- Job: carry everything on a 25 g indoor quadcopter, guard its propellers at the sides, and be its feet.
- Datum: craft centre; heights from the motors' mounting faces.
- Motors: four, at 23 mm right or left and 23 mm fore or aft. Each has three M1.4 threads on a 6.6 mm circle, in lobes of 1.3 mm radius. A 2.6 mm bearing flange lies under the face, and the shaft's end reaches 1.4 mm below it. Screw heads are 0.6 mm high.
- Propellers: 31 mm across, tips 9.7 to 11 mm up.
- Circuit board: on rubber bushings of 2.7 mm bore at left, right and rear, 18.0 mm from centre, between heights 9.3 and 13.1.
- Canopy: 1.4 mm self-tapping screws at those places and at the front, height 13.1.
- Cell: 11 x 6 mm, 8 g, pulling 0.4 N; slides in by hand.
- Battery lead: two 1.5 mm wires from the circuit board, out at the rear about 6.5 mm up.
- Loads: 0.29 N lift per motor; 2 m falls onto hard floors.
- Room: 95 mm square.
- 60,000 a year.

Falls matter more than flight loads here, and every gram counts, so the frame is one polypropylene injection moulding: light, tough and springy.

Each propeller gets a ring of 32.4 mm bore, 0.7 mm clear of the tips, only 3.5 mm high to save mass. Six struts about 1 x 1.4 mm curve up to it from a three-lobed seat 1.4 mm thick, deep enough to hide the shaft end. The motor is centred by its screws, which have 0.1 mm of play in their holes; lugs of 1.5 mm inner radius only guide its lobes into place, with 0.2 mm to spare. Below the seat the lugs stand 0.7 mm proud, so the craft rests on them and not on the 0.6 mm screw heads.

Four posts of 2.9 mm diameter have tapered 1.1 mm pilot holes for the screws; three of them stretch the bushings slightly.

The cell's slot is 11.6 x 6.3 mm. Pads on its straps narrow the height to 5.6 mm, so the straps spring 0.4 mm and grip. Upper and lower straps are staggered in plan, so two mould halves form the slot without a slide.

CAD program (build123d, mm):

```python
"""Frame. x is right, y forward, z up from the feet; the motors' mounting faces, from which the brief counts heights, are at z = 2.1."""

from math import cos, radians, sin, sqrt
from build123d import *

UP = (Align.CENTER, Align.CENTER, Align.MIN)
MOTOR_XY = 23
POST_XY = 25.5 / sqrt(2)  # 25.5 mm whoop board pattern, turned 45 degrees
DRAFT = 0.7
RING_TOP, RING_BOTTOM = 15, 11.5
RING_BORE_R, RING_WALL = 16.2, 0.85
LIP_R, LIP_WIDTH, LIP_LAND = 17.95, 0.7, 0.4
SEAT_BOTTOM, SEAT_TOP = 0.7, 2.1
SEAT_WAIST_R, SEAT_HOLE = 3.4, 4
BOLT_R = 6.6 / 2  # whoop motor pattern: 3 x M1.4 on a 6.6 circle
BOLT_HOLE = 1.6  # ISO 273 medium, for the motors' M1.4 screws
LOBE_ANGLE = 55  # first lobe of the front right seat
STRUT_WIDTH, STRUT_ROOT_R, STRUT_SPREAD = 1.1, 4.2, 30
STRUT_STUB, STRUT_BEND_R, STRUT_BEND, STRUT_RISE = 2.7, 9.5, 84, 4.2
LUG_R, LUG_WALL, LUG_HEIGHT, LUG_ARC = 1.5, 0.75, 0.6, 110
BRIDGE_WIDTH, BRIDGE_BOW, WEB_TOP = 0.95, 0.6, RING_TOP - 0.1
SIDE_BRIDGE_X, FRONT_BRIDGE_Y = 23.6, 25.5
BRIDGE_HALF, BRIDGE_BLEND_R = 6.4, 2
TAB_ROOT_Y, TAB_TIP_Y, TAB_SLOPE, TAB_WALL = -25.2, -30.8, 20, 1
PAD_R, PAD_BOTTOM, PAD_TOP = 3, 10.4, 11.4
BAR_WIDTH, BAR_BOTTOM, BAR_FLAT, BAR_REACH = 1.05, 9.7, 3.7, 6.7
POST_D, POST_TOP, POST_PILOT = 2.9, 15.2, 1.1
SLOT_WIDTH, SLOT_HEIGHT, SLOT_FLOOR = 11.6, 6.3, 1.8  # takes a 1S stick cell of 11 x 6
STRAP, RAIL_WALL, RAIL_LEAN = 1, 1.1, 1
GRIP_WIDTH, GRIP_RISE, GRIP_RAMP = 4, 0.35, 30  # a pad on each strap; the straps spring 0.4 apart on the cell
LOWER_STRAP_Y, UPPER_STRAP_Y = (3, 5.8), (6.6, 8.6)
RAIL_KNEE_Y, RAIL_END = 12.2, (8.3, 14.5)
RAIL_LOWER = [(0, 0.7), (6.1, 0.7), (8.6, 7.6), (RAIL_KNEE_Y, 10.4)]
RAIL_UPPER = [(0, 3.3), (2.9, 3.3), (4.8, 9.2), (8.8, 9.2), (RAIL_KNEE_Y, 12)]


def polar(r, angle):
    return r * cos(radians(angle)), r * sin(radians(angle))


def both_sides(half):
    """A closed outline from its half on the positive side of the first coordinate."""
    return [*half, *((-u, v) for u, v in reversed(half) if u)]


def turned(profile):
    """A section for revolving about z, from (radius, height) corners."""
    with BuildSketch(Plane.XZ, mode=Mode.PRIVATE) as section:
        with BuildLine():
            Polyline(*profile, close=True)
        make_face()
    return section.sketch


def make_strut():
    """One strut, from its root in the seat along +x: it bends up and runs up the outside of the ring."""
    with BuildPart() as strut:
        with BuildLine(Plane.XZ) as path:
            bend = JernArc((STRUT_STUB, SEAT_TOP), (1, 0), STRUT_BEND_R, STRUT_BEND)
            PolarLine(bend @ 1, STRUT_RISE, STRUT_BEND)
        with BuildSketch(Plane.YZ.offset(STRUT_STUB)) as section:
            Polygon(*both_sides([(STRUT_WIDTH / 2 - 0.12, SEAT_BOTTOM), (STRUT_WIDTH / 2, SEAT_TOP)]), align=None)
            fillet(section.vertices(), 0.2)
        sweep(path=path.wire())
    return strut.part


def ring_mouth():
    """The room inside a ring, out to the middle of its wall."""
    return Solid.revolve(turned([(0, RING_BOTTOM), (RING_BORE_R + 0.4, RING_BOTTOM), (RING_BORE_R + 0.6, RING_BOTTOM + 1.7), (LIP_R - 0.3, RING_TOP), (0, RING_TOP)]).face(), 360, Axis.Z)


def make_duct():
    """The front right ring with its struts and motor seat, about the motor's axis."""
    with BuildPart() as duct:
        strut = make_strut()
        with PolarLocations(STRUT_ROOT_R, 3, LOBE_ANGLE):
            add([Rot(Z=side * STRUT_SPREAD) * strut for side in (1, -1)])
        add(Pos(Z=0.15) * ring_mouth(), mode=Mode.SUBTRACT)
        # Three-lobed seat; a pair of struts leaves each lobe
        with BuildSketch(Plane.XY.offset(SEAT_BOTTOM)):
            half = STRUT_WIDTH / 2 + 0.03
            stub = [Vector(STRUT_ROOT_R, 0) + Vector(p).rotate(Axis.Z, STRUT_SPREAD) for p in ((1.7, half), (STRUT_STUB, half), (STRUT_STUB, -half))]
            crotch = Vector(STRUT_ROOT_R + half / sin(radians(STRUT_SPREAD)), 0)
            lobe = [*(Vector(p.X, -p.Y) for p in stub), crotch, *reversed(stub), Vector(polar(SEAT_WAIST_R, 60))]
            radii = [1.5, 0, 0, 0.8, 0, 0, 1.5, 6]
            with BuildLine():
                FilletPolyline(*[p.rotate(Axis.Z, LOBE_ANGLE + 120 * k) for k in range(3) for p in lobe], radius=radii * 3, close=True)
            make_face()
        extrude(amount=SEAT_TOP - SEAT_BOTTOM)
        # Ring with a bell mouth
        with BuildSketch(Plane.XZ):
            with BuildLine():
                Polyline((RING_BORE_R, RING_BOTTOM + 0.7), (RING_BORE_R, RING_BOTTOM), (RING_BORE_R + RING_WALL, RING_BOTTOM))
                RadiusArc((RING_BORE_R + RING_WALL, RING_BOTTOM), (LIP_R, RING_TOP - LIP_LAND), 6)
                Polyline((LIP_R, RING_TOP - LIP_LAND), (LIP_R, RING_TOP), (LIP_R - LIP_WIDTH, RING_TOP))
                RadiusArc((LIP_R - LIP_WIDTH, RING_TOP), (RING_BORE_R, RING_BOTTOM + 0.7), -5)
            make_face()
        revolve(axis=Axis.Z)
        # Lugs guide the motor into place; guards under them shield the screw heads and are the feet
        with BuildSketch(mode=Mode.PRIVATE) as lug:
            Circle(LUG_R + LUG_WALL)
            Circle(LUG_R, mode=Mode.SUBTRACT)
            Polygon((0, 0), polar(6, -LUG_ARC / 2), polar(6, LUG_ARC / 2), align=None, mode=Mode.INTERSECT)
        with BuildSketch():
            with PolarLocations(BOLT_R, 3, LOBE_ANGLE):
                add(lug.sketch)
        extrude(amount=SEAT_TOP + LUG_HEIGHT)
        Hole(SEAT_HOLE / 2)
        with PolarLocations(BOLT_R, 3, LOBE_ANGLE):
            Hole(BOLT_HOLE / 2)
    return duct.part


def make_web(outline, width):
    """A drafted upright web in the x-z plane."""
    with BuildPart() as web:
        with BuildSketch(Plane.XZ):
            Polygon(*outline, align=None)
        extrude(amount=width, both=True)
        with BuildSketch(Plane.XY.offset(RING_TOP)):
            Rectangle(2 * MOTOR_XY, width)
        extrude(amount=-RING_TOP, taper=DRAFT, mode=Mode.INTERSECT)
    return web.part


def make_post():
    """The front post on its pad and cross bar."""
    bar = make_web(both_sides([(BAR_FLAT, BAR_BOTTOM), (BAR_REACH, RING_BOTTOM + 0.2), (BAR_REACH, WEB_TOP), (BAR_REACH - 0.9, WEB_TOP), (BAR_FLAT, PAD_TOP)]), BAR_WIDTH)
    with BuildPart() as post:
        add(Pos(Y=POST_XY) * bar)
        with Locations((0, POST_XY, PAD_BOTTOM)):
            Cylinder(PAD_R, PAD_TOP - PAD_BOTTOM, align=UP)
        with Locations((0, POST_XY, BAR_BOTTOM)):
            Cylinder(POST_D / 2, PAD_TOP - BAR_BOTTOM, align=UP)
        with BuildSketch(Plane.XY.offset(PAD_TOP)):
            with Locations((0, POST_XY)):
                Circle(POST_D / 2)
        extrude(amount=POST_TOP - PAD_TOP, taper=DRAFT)
        with BuildSketch(Plane.XY.offset(POST_TOP)):
            with Locations((0, POST_XY)):
                Circle(POST_PILOT / 2)
        extrude(amount=BAR_BOTTOM - POST_TOP, taper=0.55, mode=Mode.SUBTRACT)
    return post.part


def make_cradle():
    """Two leaning sides, hung from the rings, with staggered straps that grip the cell from below and above."""
    side_plane = Plane((SLOT_WIDTH / 2, 0, SLOT_FLOOR), x_dir=(0, 1, 0), z_dir=(cos(radians(RAIL_LEAN)), 0, -sin(radians(RAIL_LEAN))))
    middle = SLOT_WIDTH / 2 + RAIL_WALL / 2
    with BuildPart() as cradle:
        with BuildSketch(side_plane) as side:
            half = [*RAIL_LOWER[1:], *reversed(RAIL_UPPER[1:])]
            Polygon(*both_sides([(y, z - SLOT_FLOOR) for y, z in half]), align=None)
            fillet([v for v in side.vertices() if abs(v.X) < 3], 1)
        extrude(amount=RAIL_WALL)
        # Short rails from the knees to the rings
        knee = Vector(middle + 0.1, RAIL_KNEE_Y - 0.35)
        way = Vector(RAIL_END) - knee
        rail = make_web([(0, RAIL_LOWER[-1][1] - 0.1), (way.length, RING_BOTTOM + 0.2), (way.length, WEB_TOP), (way.length - 1.1, WEB_TOP), (0, RAIL_UPPER[-1][1] - 0.4)], BAR_WIDTH)
        rail = Plane(knee, x_dir=way, z_dir=(0, 0, 1)) * rail
        add([rail, rail.mirror(Plane.XZ)])
        mirror(about=Plane.YZ)
        for (y0, y1), z, inward in ((LOWER_STRAP_Y, SLOT_FLOOR, 1), (UPPER_STRAP_Y, SLOT_FLOOR + SLOT_HEIGHT, -1)):
            for width, amount, taper in ((2 * middle, -STRAP, 0), (GRIP_WIDTH, GRIP_RISE, 90 - GRIP_RAMP)):
                with BuildSketch(Plane((0, 0, z), x_dir=(1, 0, 0), z_dir=(0, 0, inward))):
                    with GridLocations(0, y0 + y1, 1, 2):
                        Rectangle(width, y1 - y0)
                extrude(amount=amount, taper=taper)
    return cradle.part


TAB_PLANE = Plane((0, TAB_ROOT_Y, RING_TOP - 0.2), x_dir=(1, 0, 0), z_dir=(0, -sin(radians(TAB_SLOPE)), cos(radians(TAB_SLOPE))))


def make_bridge(y):
    """A bowed bridge between the two front rings, blended into both."""
    with BuildPart() as bridge:
        with BuildSketch(Plane.XY.offset(WEB_TOP)) as plan:
            with BuildLine(mode=Mode.PRIVATE) as bow:
                SagittaArc((-BRIDGE_HALF, y), (BRIDGE_HALF, y), BRIDGE_BOW)
            SlotArc(bow.wire(), BRIDGE_WIDTH)
            with Locations((0, MOTOR_XY)):
                with PolarLocations(MOTOR_XY, 2):
                    Circle(RING_BORE_R + RING_WALL - 0.2)
            with Locations((0, y)):
                Rectangle(2 * BRIDGE_HALF + 2, 5.4, mode=Mode.INTERSECT)
            fillet([v for v in plan.vertices() if abs(v.Y - y) < 1 and abs(v.X) < BRIDGE_HALF + 0.5], BRIDGE_BLEND_R)
        extrude(amount=RING_BOTTOM + 0.1 - WEB_TOP)
        draft(bridge.faces().filter_by(GeomType.CYLINDER), Plane.XY.offset(WEB_TOP), -DRAFT)
    return bridge.part


def make_webs():
    """All that joins the rings."""
    with BuildPart() as webs:
        # Bowed bridges at the front and the sides, a cranked one at the rear
        side = make_bridge(SIDE_BRIDGE_X)
        add([make_bridge(FRONT_BRIDGE_Y), Rot(Z=90) * side, Rot(Z=-90) * side])
        with BuildSketch(Plane.XY.offset(WEB_TOP)):
            Polygon(*both_sides([(3.9, TAB_ROOT_Y - BRIDGE_WIDTH), (6.8, TAB_ROOT_Y + 0.9), (6.3, TAB_ROOT_Y + 1.7), (3.6, TAB_ROOT_Y)]), align=None)
        extrude(amount=RING_BOTTOM + 0.1 - WEB_TOP, taper=DRAFT)
        # Pointed tail tab, which keeps the battery lead down
        with BuildSketch(TAB_PLANE) as tab:
            Polygon((-4.6, -0.3), (0, (TAB_TIP_Y - TAB_ROOT_Y) / cos(radians(TAB_SLOPE))), (4.6, -0.3), align=None)
            fillet(tab.vertices().sort_by(Axis.Y)[0], 1.6)
        extrude(amount=-TAB_WALL)
        post = make_post()
        add([make_cradle(), *(Rot(Z=90 * k) * post for k in range(4))])
        with GridLocations(2 * MOTOR_XY, 2 * MOTOR_XY, 2, 2):
            add(ring_mouth(), mode=Mode.SUBTRACT)
    return webs.part


duct = Pos(MOTOR_XY, MOTOR_XY) * make_duct()
with BuildPart() as frame:
    add([make_webs(), duct, duct.mirror(Plane.YZ), duct.mirror(Plane.XZ), Rot(Z=180) * duct])

result = frame.part
```
